- Links shoulder (J2) and elbow (J3) of a welding robot; the axes are parallel, 790 mm apart.
- Datum: J2 axis, and the robot's middle plane. The arm lies to one side of it.
- Reducer outputs end 105 mm from that plane. J2: 182 mm pilot, nine M12 on 150 mm. J3: 128 mm pilot, nine M8 on 104 mm. Their fixed cases end at 96 mm (J2) and 97 mm (J3).
- A striker with a 28 × 10 mm spigot and M16 screw sits 205 mm above J2 and meets 43 kN dampers.
- J3's stop pin circles J3 at 104 mm radius, ends 102 mm from the plane, and must be caught below J3.
- Crash bending 8.6 kN m. Twist 112 N m from weight; in a crash up to 3.6 kN m below the striker, because the dampers' middle lies 76 mm from the plane and the arm's 160 mm.
- A 28 mm harness enters 300 mm and leaves 596 mm above J2, on the outer side, through glands in 84 × 128 mm covers.
- The holder of a 40 mm conduit stands on the arm's front on an M12 stud, 580 mm above J2 and 186 mm from the plane. An earth wire is screwed to the outer side with an M6, 412 mm above J2.
- 300 a year.

Bending, some twist and a harness inside all point to a closed box. I make it 120 mm wide and 110 deep, as a cored sand casting in ductile iron. The same section in aluminium would bend more than twice as far.

The harness openings, 54 × 92 mm, also hold the core. They lie near the middle of the outer wall, where bending stress is low. The section there keeps about 116,000 mm³, so 8.6 kN m gives 74 MPa. Below the striker the box encloses about 11,500 mm², so the crash's twist of 3.6 kN m puts some 20 MPa of shear in its 8 mm wall. The outer wall is 14 mm thick, so that metal fed at the hubs reaches the cover pads. The inner wall is 8.

The hubs are 224 and 168 mm across, each with a 5 mm deep pilot. Their screws go in from dished outer sides, where a straight key reaches them. The striker's spigot has a bored seat, which keeps the damper's side force off the M16 thread. A lug below J3 stands out to 91 mm from the plane and catches the stop pin over 11 mm.

The part in build123d (millimetres):

```python
"""Lower arm."""

import functools
import math
from collections import namedtuple
from dataclasses import dataclass
from build123d import *

ARM_LENGTH = 790
DRAFT = 1.5  # degrees on cast walls
STOCK, PRINT, LEAD_IN = 3, 30, 0.5  # castings' machining stock and core prints; the chamfer of every fit
CUTTER_R = 11  # inside corners of milled seats
ZERO_MARK = (3, 1.5)  # dimples that face each other at an axis's zero; they find the motor's turn, and its encoder the rest
Thread = namedtuple("Thread", "pitch clear head sink key")  # ISO 261, ISO 273, ISO 4762
M = {3: Thread(0.5, 3.4, 5.5, 6.5, 2.5), 4: Thread(0.7, 4.5, 7, 8, 3), 5: Thread(0.8, 5.5, 8.5, 10, 4), 6: Thread(1, 6.6, 10, 11, 5),
     8: Thread(1.25, 9, 13, 15, 6), 10: Thread(1.5, 11, 16, 18, 8), 12: Thread(1.75, 13.5, 18, 20, 10), 16: Thread(2, 17.5, 24, 26, 14)}
CORD, GROOVE_W, GROOVE_DEPTH = 2, 2.8, 1.5  # O-rings, squeezed 25%, and their face grooves
O_RINGS = {"J1": 206, "J2": 178, "J3": 126, "J1 carrier": 112, "J2 carrier": 122, "J3 carrier": 85, "Pipe": 66, "Motor": 115, "Cover": 103, "Lens": 26, "Window": 20, "Drawer": 21}  # bores
GREASE_THREAD = (10, 1)  # DIN 906 plugs: a hub's two ports let grease out; it comes in on the reducer's other side, through the part that carries the motor
Clamp = namedtuple("Clamp", "bore height stud engaged")  # a lined ring on a stud
CONDUIT_HOLDER = Clamp(40, 65, 12, 12)
Reducer = namedtuple("Reducer", "d length case spigot carrier case_pcd case_screw case_grip carrier_pcd carrier_screw bore nose")
J2_REDUCER = Reducer(224, 89, 80, 170, 182, 203, 10, 44, 150, 12, 38, 208)
J3_REDUCER = Reducer(160, 70, 62, 120, 128, 145, 6, 28, 104, 8, 34, 150)
CARRIER_SCREWS = 9
CASE_LUGS = (15, 45)
STOP_SCREW = 16
ARM_NEAR, ARM_PARTING, ARM_FAR, ARM_HUB_FAR, HUB_FACE, HUB_PILOT, HUB_FLOOR = 105, 120, 215, (158, 134), 100, 5, (130, 122)
ARM_W, LOW_HUB_D, TOP_HUB_D, ARM_WAIST, ARM_RAMPS, ARM_EDGE = 120, 224, 168, (225, 680), (20, 220, 682, 835), 13
ARM_ROOM = [(128, 76, 113, 174), (160, 66, 113, 183), (186, 60, 137, 190), (224, 51, 137, 200), (250, 51, 113, 201), (668, 51, 113, 201), (712, 56, 113, 183)]  # z, half width, y from, y to
ARM_WINDOWS = (300, 596)
ARM_WINDOW = (54, 92)
ARM_COVER = (84, 128)
ARM_COVER_Y = 217
ARM_COVER_SCREWS = (68, 112)
HOLDER_FACE, HOLDER_AT, HOLDER_SEAT, HOLDER_WALL = -57, (186, 580), 24, 14  # the conduit's holder, on a milled flat of the arm's front
ARM_EARTH_AT, ARM_EARTH_BOSS, ARM_MARK_R = (0, 412), 22, 126  # the arm's earth screw; the radius of its J2 zero mark
LOW_DISH_D, TOP_DISH_D, GREASE_ROOM_DEPTH, GREASE_PCD = 178, 126, 6, 44
STOP_BOSS_Z = 205
STOP_BOSS_X = (-36, 4)  # two seats: the striker sits in the second, and the first stays free
STOP_BOSS_D = 40
STOP_BOSS_FACE = 97
J2_SPIGOT, STOP_THREAD = (28, 10), 29  # the striker's spigot takes the dampers' force off its screw; that screw's thread, under the spigot's seat
TOP_LUG = (-44, 36, 676, 700, 91)  # x from, x to, z from, z to, y of its face
MARK_BLOCK, J3_MARK = (6, 30, 679, 697, 85), 12  # the same, of the block on it; the J3 zero marks, in degrees behind the arm's middle
J3_STOP_R = 104
WAYS = {"+X": Vector(1, 0, 0), "-X": Vector(-1, 0, 0), "+Y": Vector(0, 1, 0), "-Y": Vector(0, -1, 0), "+Z": Vector(0, 0, 1), "-Z": Vector(0, 0, -1)}


def across(way, level):
    """The sketch plane square to a way. Its two coordinates are the other two axes, in order: y z, x z or x y."""
    return {"X": Plane.YZ.offset(level), "Y": Plane.XZ.offset(-level), "Z": Plane.XY.offset(level)}[way[1]]


def spot(way, level, at=(0, 0), turn=0):
    """A place on that plane, with z along the way."""
    plane = across(way, level)
    return Plane(plane.from_local_coords(at), x_dir=plane.x_dir, z_dir=WAYS[way]).location * Rot(0, 0, turn)


def below(way, level, depth):
    return level - depth if way[0] == "+" else level + depth


def polar(radius, angle, centre=(0, 0)):
    return centre[0] + radius * math.cos(math.radians(angle)), centre[1] + radius * math.sin(math.radians(angle))


def ring(pcd, count, start=0, centre=(0, 0)):
    return [polar(pcd / 2, start + 360 * k / count, centre) for k in range(count)]


def corners(w, h, centre=(0, 0)):
    return [(centre[0] + u * w / 2, centre[1] + v * h / 2) for u, v in ((1, 1), (-1, 1), (-1, -1), (1, -1))]


def polygon(points, radius=0):
    with BuildSketch(mode=Mode.PRIVATE) as sketch:
        with BuildLine():
            Polyline(*points, close=True)
        make_face()
        if radius:
            fillet(sketch.vertices(), radius)
    return sketch.sketch


def rectangle(u0, u1, v0, v1, radius=0):
    return polygon(corners(abs(u1 - u0), abs(v1 - v0), ((u0 + u1) / 2, (v0 + v1) / 2)), radius)


def stadium(a, b, d):
    with BuildSketch(mode=Mode.PRIVATE) as sketch:
        with Locations(((a[0] + b[0]) / 2, (a[1] + b[1]) / 2)):
            SlotCenterToCenter(math.dist(a, b), d, rotation=math.degrees(math.atan2(b[1] - a[1], b[0] - a[0])))
    return sketch.sketch


def prism(outline, axis, start, end, draft=0, mode=Mode.ADD):
    """Extrudes an outline along an axis; with draft it narrows toward the end."""
    plane = across("+" + axis, start)
    way = WAYS[("+" if end > start else "-") + axis]
    faces = [face if face.normal_at().dot(way) > 0 else -face for face in (plane * outline).faces()]
    return extrude(faces, abs(end - start), taper=draft, mode=mode)


def parted(outline, near, far, parting=0, draft=DRAFT):
    """An outline drawn both ways along y from a mould's parting."""
    for end in (near, far):
        if end != parting:
            prism(outline, "Y", parting, end, draft)


def rod(d, axis, start, end, at=(0, 0), mode=Mode.ADD, draft=0):
    way = ("+" if end > start else "-") + axis
    taper = 2 * abs(end - start) * math.tan(math.radians(draft))
    return spin([(0, 0), (d / 2, 0), ((d - taper) / 2, abs(end - start)), (0, abs(end - start))], spot(way, start, at), mode)


def spin(profile, place=Location(), mode=Mode.ADD):
    """Revolves a profile of (radius, height) about the z axis of a place."""
    points = [p for p, q in zip(profile, [*profile[1:], profile[0]]) if math.dist(p, q) > 1e-6]
    face = Face(Wire.make_polygon([(r, 0, z) for r, z in points]))
    return revolve(place * face, Axis(place.position, Plane(place).z_dir), mode=mode)


@dataclass(frozen=True)
class Pocket:
    """A recess with upright walls; its outline may run out over the piece's edge."""
    name: str
    way: str
    level: float
    outline: Sketch
    depth: float

    def cut(self):
        prism(self.outline, self.way[1], self.level, below(self.way, self.level, self.depth), mode=Mode.SUBTRACT)


@dataclass(frozen=True)
class Bore:
    """A round recess; a fit is H7 and has a lead-in. cored: what is open there already."""
    name: str
    way: str
    level: float
    d: float
    depth: float
    at: tuple = (0, 0)
    fit: bool = False
    cored: float = 0

    def cut(self):
        r, lead = self.d / 2, LEAD_IN * self.fit
        spin([(0, 0), (r + lead, 0), (r, -lead), (r, -self.depth), (0, -self.depth)], spot(self.way, self.level, self.at), Mode.SUBTRACT)


@dataclass(frozen=True)
class Groove:
    """The face groove of an O-ring of this bore."""
    name: str
    way: str
    level: float
    bore: float
    at: tuple = (0, 0)

    def cut(self):
        near, far = (self.bore + CORD - GROOVE_W) / 2, (self.bore + CORD + GROOVE_W) / 2
        spin([(near, 0), (far, 0), (far, -GROOVE_DEPTH), (near, -GROOVE_DEPTH)], spot(self.way, self.level, self.at), Mode.SUBTRACT)

    @property
    def seat(self):
        return spot(self.way, below(self.way, self.level, GROOVE_DEPTH / 2), self.at)


@dataclass(frozen=True)
class Holes:
    """Drilled holes. A blind thread has its core drilled four pitches deeper; sink is a counterbore's (d, depth); flat: the drill has no point; bored: a boring head does the reamer's work."""
    name: str
    way: str
    level: float
    points: list
    d: float
    depth: float
    through: bool = False
    pitch: float = 0
    reamed: bool = False
    sink: tuple = (0, 0)
    flat: bool = False
    bored: bool = False

    @property
    def core(self):
        """Diameter and depth of the drilled hole."""
        if self.reamed:
            return round(self.d, 1) - (0.2 if self.d <= 13 else 0.25), self.depth + (0 if self.through else 0.6)
        return round(self.d - self.pitch + 0.01, 1), self.depth + (0 if self.through else math.ceil(4 * self.pitch))

    def cut(self):
        (sink_d, sink_depth), (core_d, core_depth) = self.sink, self.core
        mouth = [(sink_d / 2, 0), (sink_d / 2, -sink_depth)] if sink_d else []
        tail = [(core_d / 2, -self.depth), (core_d / 2, -core_depth)] if core_depth > self.depth else []
        hole = spin([(0, 0), *mouth, (self.d / 2, -sink_depth), (self.d / 2, -self.depth), *tail, (0, -core_depth)], mode=Mode.PRIVATE)
        add([spot(self.way, self.level, at) * hole for at in self.points], mode=Mode.SUBTRACT)

    def seats(self, lift=0):
        """Where the heads of its screws bear."""
        return [spot(self.way, below(self.way, self.level, self.sink[1] - lift), at) for at in self.points]

    @property
    def threads(self):
        ends = [[spot(self.way, below(self.way, self.level, depth), at).position for depth in (self.sink[1], self.depth)] for at in self.points]
        return [{"male": False, "d": self.d, "pitch": self.pitch, "from": a, "to": b} for a, b in ends]


def tapped(name, way, level, points, size, depth, through=False):
    return Holes(name, way, level, points, size, depth, through, M[size].pitch)


def clearance(name, way, level, points, size, depth, sunk=0):
    return Holes(name, way, level, points, M[size].clear, depth, True, sink=(M[size].sink, sunk) if sunk else (0, 0))


def grease_ports(name, way, level, points, depth, through=True):
    return Holes(name, way, level, points, GREASE_THREAD[0], depth, through, GREASE_THREAD[1])


def zero_mark(way, level, at):
    return Holes("zero mark", way, level, [at], *ZERO_MARK)


def machine(cuts):
    for feature in cuts:
        feature.cut()


def casting(form, cores, cuts):
    """What is left of a casting's outside when its cores are out and it is machined."""
    add(form)
    for core in cores:
        add(core, mode=Mode.SUBTRACT)
    machine(cuts)


J3_AT = (0, ARM_LENGTH)
HUBS = [("J2", (0, 0), LOW_HUB_D, LOW_DISH_D, HUB_FLOOR[0], J2_REDUCER), ("J3", J3_AT, TOP_HUB_D, TOP_DISH_D, HUB_FLOOR[1], J3_REDUCER)]
GREASE_FLOOR = HUB_FACE + HUB_PILOT + GREASE_ROOM_DEPTH


def grease_room(reducer):
    """The recess in a hub that lies over the reducer's first gear stage."""
    return reducer.carrier_pcd - 3 * reducer.carrier_screw


ARM_CUTS = [
    *(cut for name, at, hub, _, floor, reducer in HUBS for cut in (
        Bore(f"{name} hub", "-Y", HUB_FACE - STOCK - 1, hub, STOCK + 1, at, cored=grease_room(reducer)),
        Bore(f"pilot of the {name} carrier", "-Y", HUB_FACE, reducer.carrier, HUB_PILOT, at, True, grease_room(reducer)),
        Groove(f"{name} O-ring", "-Y", HUB_FACE + HUB_PILOT, O_RINGS[f"{name} carrier"], at),
        grease_ports(f"{name} grease ports", "+Y", floor + STOCK, ring(GREASE_PCD, 2, 0, at), floor + STOCK - GREASE_FLOOR),
        clearance(f"{name} carrier screws", "+Y", floor + STOCK, ring(reducer.carrier_pcd, CARRIER_SCREWS, 90, at), reducer.carrier_screw, floor + STOCK - HUB_FACE - HUB_PILOT, STOCK))),
    Pocket("stop boss", "-Y", STOP_BOSS_FACE - STOCK - 1, stadium(*((x, STOP_BOSS_Z) for x in STOP_BOSS_X), STOP_BOSS_D + 6), STOCK + 1),
    *(Bore("seat of the striker", "-Y", STOP_BOSS_FACE, J2_SPIGOT[0], J2_SPIGOT[1] + 0.5, (x, STOP_BOSS_Z), True) for x in STOP_BOSS_X),
    tapped("stop screw", "-Y", STOP_BOSS_FACE + J2_SPIGOT[1] + 0.5, [(x, STOP_BOSS_Z) for x in STOP_BOSS_X], STOP_SCREW, STOP_THREAD + 0.5, True),
    *(Pocket("cover pad", "+Y", ARM_COVER_Y + STOCK, polygon(corners(ARM_COVER[0] + 10, ARM_COVER[1] + 10, (0, z)), CUTTER_R), STOCK) for z in ARM_WINDOWS),
    tapped("cover screws", "+Y", ARM_COVER_Y, [at for z in ARM_WINDOWS for at in corners(*ARM_COVER_SCREWS, (0, z))], 5, ARM_COVER_Y - ARM_ROOM[4][3] + 1, True),
    Pocket("flat for the conduit holder", "+Y", ARM_FAR + 1, rectangle(HOLDER_FACE - 28, HOLDER_FACE, HOLDER_AT[1] - HOLDER_SEAT, HOLDER_AT[1] + HOLDER_SEAT, CUTTER_R), ARM_FAR + 1 - HOLDER_AT[0] + HOLDER_SEAT / 2),
    tapped("conduit holder", "-X", HOLDER_FACE, [HOLDER_AT], CONDUIT_HOLDER.stud, HOLDER_WALL, True),
    Bore("earth pad", "+Y", ARM_COVER_Y + STOCK, ARM_EARTH_BOSS + 6, STOCK, ARM_EARTH_AT),
    tapped("earth screw", "+Y", ARM_COVER_Y, [ARM_EARTH_AT], 6, ARM_COVER_Y - ARM_ROOM[4][3] + 1, True),
    zero_mark("-Y", ARM_NEAR, polar(ARM_MARK_R, 90 + CASE_LUGS[0])), zero_mark("-Y", MARK_BLOCK[4], polar(J3_STOP_R - 2, J3_MARK - 90, J3_AT)),
]


def tangent(point, centre, r, side):
    """Where a line from a point touches a circle."""
    reach = math.dist(point, centre)
    return polar(r, math.degrees(math.atan2(point[1] - centre[1], point[0] - centre[0]) + side * math.acos(r / reach)), centre)


def arm_outline():
    low, top = (ARM_W / 2, ARM_WAIST[0]), (ARM_W / 2, ARM_WAIST[1])
    foot, head = tangent(low, (0, 0), LOW_HUB_D / 2, -1), tangent(top, J3_AT, TOP_HUB_D / 2, 1)
    flip = lambda p: (-p[0], p[1])
    with BuildSketch(mode=Mode.PRIVATE) as sketch:
        with BuildLine():
            Polyline(foot, low, top, head)
            ThreePointArc(head, (0, ARM_LENGTH + TOP_HUB_D / 2), flip(head))
            Polyline(flip(head), flip(top), flip(low), flip(foot))
            ThreePointArc(flip(foot), (0, -LOW_HUB_D / 2), foot)
        make_face()
        fillet(sketch.vertices().filter_by(lambda v: abs(abs(v.X) - ARM_W / 2) < 1e-6), 150)
    return sketch.sketch


@functools.cache
def arm_form():
    """The casting's outside with its stock. It parts along its length, near the inner face."""
    ends, (low, top) = (-LOW_HUB_D, ARM_LENGTH + TOP_HUB_D), ARM_HUB_FAR
    with BuildSketch(mode=Mode.PRIVATE) as side:
        with BuildLine():
            Polyline((0, ends[0]), (low, ends[0]), *zip((low, ARM_FAR, ARM_FAR, top), ARM_RAMPS), (top, ends[1]), (0, ends[1]), close=True)
        make_face()
        fillet(side.vertices().filter_by(lambda v: ends[0] < v.Y < ends[1]), 80)
    with BuildPart() as part:
        parted(arm_outline(), ARM_NEAR, ARM_FAR + 5, ARM_PARTING, 1)
        prism(side.sketch, "X", -LOW_HUB_D, LOW_HUB_D, mode=Mode.INTERSECT)
        walls = [face for face in part.faces() if abs(face.normal_at().Y) < 0.1]
        fillet([e for face in walls for e in face.edges() if e.bounding_box().min.Y > ARM_PARTING + 1 or e.bounding_box().max.Y < ARM_PARTING - 1], ARM_EDGE)
        for _, at, hub, dish, floor, reducer in HUBS:
            rod(hub - 5, "Y", ARM_PARTING - 1, HUB_FACE - STOCK, at, draft=DRAFT)
            rod(grease_room(reducer), "Y", HUB_FACE - STOCK, GREASE_FLOOR, at, Mode.SUBTRACT, 10)
            rod(dish, "Y", floor + STOCK, ARM_FAR, at, Mode.SUBTRACT, -2 * DRAFT)
        prism(stadium(*((x, STOP_BOSS_Z) for x in STOP_BOSS_X), STOP_BOSS_D + 4), "Y", ARM_NEAR + 14, STOP_BOSS_FACE - STOCK, 5)
        prism(rectangle(*TOP_LUG[:4], 9), "Y", ARM_NEAR + 6, TOP_LUG[4], 8)
        prism(rectangle(*MARK_BLOCK[:4], 4), "Y", TOP_LUG[4] + 8, MARK_BLOCK[4], 5)
        rod(ARM_EARTH_BOSS, "Y", ARM_FAR - 2, ARM_COVER_Y + STOCK, ARM_EARTH_AT, draft=5)
        for z in ARM_WINDOWS:
            prism(polygon(corners(ARM_COVER[0] + 3, ARM_COVER[1] + 3, (0, z)), 8), "Y", ARM_FAR - 2, ARM_COVER_Y + STOCK, 5)
    return part.part


@functools.cache
def arm_core():
    """The harness's way, held by prints in the two windows. The boss of the conduit's holder runs into the far wall, which feeds it."""
    with BuildPart() as part:
        loft([Plane.XY.offset(z) * rectangle(-half, half, near, far, 9) for z, half, near, far in ARM_ROOM], ruled=True)
        prism(stadium(HOLDER_AT, (ARM_FAR, HOLDER_AT[1]), HOLDER_SEAT + 4), "X", HOLDER_FACE, HOLDER_FACE + HOLDER_WALL, 10, Mode.SUBTRACT)
        for z in ARM_WINDOWS:
            prism(polygon(corners(*ARM_WINDOW, (0, z)), 14), "Y", ARM_FAR - 20, ARM_FAR + PRINT)
    return part.part


with BuildPart() as part:
    casting(arm_form(), [arm_core()], ARM_CUTS)

result = part.part
```
